Two posts hold up the rear end of a battery shelf inside a robot's hull; the front end rests elsewhere. Each stands between the hull floor and the shelf, whose facing surfaces are 118 mm apart. Floor and shelf are both 8 mm plate, with a countersunk hole for an M8 x 20 screw on the post's axis. The nearest hull wall is 32 mm from that axis.

The shelf carries two 12.5 kg batteries. About 52 N of this rests on each post at standstill, and several times as much when the robot drops off a ledge. The bay is dry. Forty posts are needed a year.

A plain round bar does this job. I turn it from 6061-T6 to 24 mm diameter and 118 mm length, because facing both ends on the lathe gives the square, parallel seats that keep the shelf level.

Each end has a blind M8 thread, 19 mm deep. A 20 mm screw through 8 mm of plate enters it by 12 mm, one and a half diameters, and cannot reach the bottom.

Strength is no concern: even 520 N on the 402 mm² round the thread is only 1.3 MPa. The diameter instead leaves an 8 mm wide ring of metal round the thread, on which floor and shelf are clamped. It also stays 20 mm clear of the hull wall.

The edges have 0.5 mm chamfers. In a dry bay the metal needs no coating.

The model, in CadQuery:

```python
"""Shelf post."""

import cadquery as cq

PITCH = {3: 0.5, 4: 0.7, 5: 0.8, 6: 1, 8: 1.25, 10: 1.5, 12: 1.75}
TAP_DEPTH = {3: 7, 4: 10, 5: 12, 6: 15, 8: 19, 10: 23}
WALL = 8
FLOOR_Z = 150
SHELF_Z = 276


def tap(body, face, m):
    """A blind tapped hole in the middle of a face."""
    core = round(m - PITCH[m] + 0.01, 1)
    return body.faces(face).workplane().cboreHole(core, m, TAP_DEPTH[m], TAP_DEPTH[m] + 2 * PITCH[m])


high = SHELF_Z - FLOOR_Z - WALL
post = cq.Workplane("XY").circle(24 / 2).extrude(high).faces("<Z or >Z").edges().chamfer(0.5)
post = tap(post, ">Z", 8)
post = tap(post, "<Z", 8)

result = post
```
